- The vessel of a 24 cm cooking pot that is drained with its lid on. Datum: pot axis and rim plane.
- Mouth 240 mm inside; at least 5 L before it spills; no more than 150 mm high and 1.4 kg.
- Lid: rests on the rim and reaches 124.5 mm from the axis. Its skirt, 238.5 mm across at the top, hangs 20 mm into the mouth. Drain holes lie 2 to 17 mm below the rim, 90° from the handles; water must get out there, past the lid's edge.
- Two opposite handles, each on two 15 mm legs cupped to the wall. Rivets, 6 mm before setting, sit 22° each side of the handle's middle, 35 mm below the rim.
- 100 N up on a handle puts 50 N of shear and 165 N of pull on each rivet.
- Gas, electric or ceramic hob, 210 mm zone; oven at 200 °C; food must not stick.
- 100,000 a year; 125-tonne press.

Even heat and 1.4 kg point to aluminium. I deep draw 3003 sheet, 3 mm thick, and coat it. The bake softens it to a yield of about 41 MPa. I estimate 30 MPa round the rivet holes at full handle load, still to be tested; a 2.5 mm wall would reach about 43.

At 133 mm high it holds 5.6 L below the lip. The 24 mm heel suits the draw and leaves a bearing ring 198 mm across. The base is 0.5 mm hollow, so that it does not rock when hot.

The spout is a 40° cone blended into the wall, starting about 20 mm below the rim. Its lip droops 24° and ends about 130 mm from the axis, clear of the lid's edge, so the stream falls free. The rim and lip are cut bright after coating, with 0.8 mm chamfers, which leaves bare metal for the lid to sit on. Rivet holes are 6.2 mm, pierced before coating.

The model, in build123d:

```python
"""Body. Z runs up the pot's axis from the plane on which it stands; the rim plane is at z = POT_H. Handles along y, spout toward -x."""

from math import cos, radians, tan
from build123d import *

BORE = 240  # the 24 cm cookware size
WALL = 3  # carries the handles although the bake leaves it soft
POT_R = BORE / 2 + WALL
POT_H = 133
HEEL_R = 24
BASE_HOLLOW = 0.5  # keeps the hot pot from rocking
RIM_CHAMFER = 0.8  # the bright edge, cut after coating, all round and along the lip
SPOUT_ROOT = 15  # below the rim
SPOUT_ROOT_R = 9
SPOUT_FLARE = 40  # degrees off the wall
SPOUT_BLEND = 14
LIP_DROOP = 24  # degrees
LIP_DROOP_R = 8
LIP_START = 117.5  # from the pot's axis
POT_RIVET_Z = POT_H - 35
LEG_ANGLE = 22  # each side of the handle's middle
POT_RIVET_HOLE = 6.2
SIDES = (0, 180)
POT_RIVET_PLACES = [Rot(Z=side + leg) * Pos(0, BORE / 2, POT_RIVET_Z) * Rot(X=-90) for side in SIDES for leg in (-LEG_ANGLE, LEG_ANGLE)]
UPRIGHT = (Align.CENTER, Align.CENTER, Align.MIN)


def pot_form(inset, top=POT_H + 8):
    """The solid that the body's outside (inset 0) or inside (inset WALL) bounds, run on past the rim."""
    base_r, flare = POT_R - HEEL_R, radians(SPOUT_FLARE)
    root_r, under = SPOUT_ROOT_R - inset / cos(flare), SPOUT_ROOT_R / 2
    with BuildPart() as form:
        with BuildSketch(Plane.XZ):
            with BuildLine():
                base = TangentArc((0, inset + BASE_HOLLOW), (base_r, inset), tangent=(1, 0))
                heel = RadiusArc(base @ 1, (POT_R - inset, HEEL_R), inset - HEEL_R)
                Polyline(heel @ 1, (POT_R - inset, top), (0, top), base @ 0)
            make_face()
        revolve()
        rise = top - POT_H + SPOUT_ROOT
        with Locations((SPOUT_ROOT_R - POT_R, 0, top - rise - under)):  # the spout: a cone blended into the wall
            Cone(root_r - under * tan(flare), root_r + rise * tan(flare), rise + under, align=UPRIGHT)
        fillet(form.edges().filter_by(GeomType.BSPLINE), SPOUT_BLEND + inset)
    return form.part


def rim_edges(cup):
    """The outer and inner edge of the trimmed rim, without the lines across it."""
    faces = cup.faces().filter_by(lambda face: face.bounding_box().min.Z > POT_H - SPOUT_ROOT / 2)
    edges = [edge for face in faces for edge in face.edges()]
    return [edge for edge in edges if edges.count(edge) == 1]


with BuildPart() as body:
    add(pot_form(0))
    add(pot_form(WALL), mode=Mode.SUBTRACT)
    with BuildSketch(Plane.XZ):  # the trimmed rim, which droops at the spout
        with BuildLine():
            rim = Line((BORE, POT_H), (-LIP_START, POT_H))
            blend = JernArc(rim @ 1, rim % 1, LIP_DROOP_R, LIP_DROOP)
            lip = PolarLine(blend @ 1, BORE / 2, direction=blend % 1)
            Polyline(lip @ 1, (-BORE, 2 * POT_H), (BORE, 2 * POT_H), rim @ 0)
        make_face()
    extrude(amount=BORE, both=True, mode=Mode.SUBTRACT)
    chamfer(rim_edges(body.part), RIM_CHAMFER)
    with Locations(*POT_RIVET_PLACES):
        Cylinder(POT_RIVET_HOLE / 2, 4 * WALL, mode=Mode.SUBTRACT)

result = body.part
```
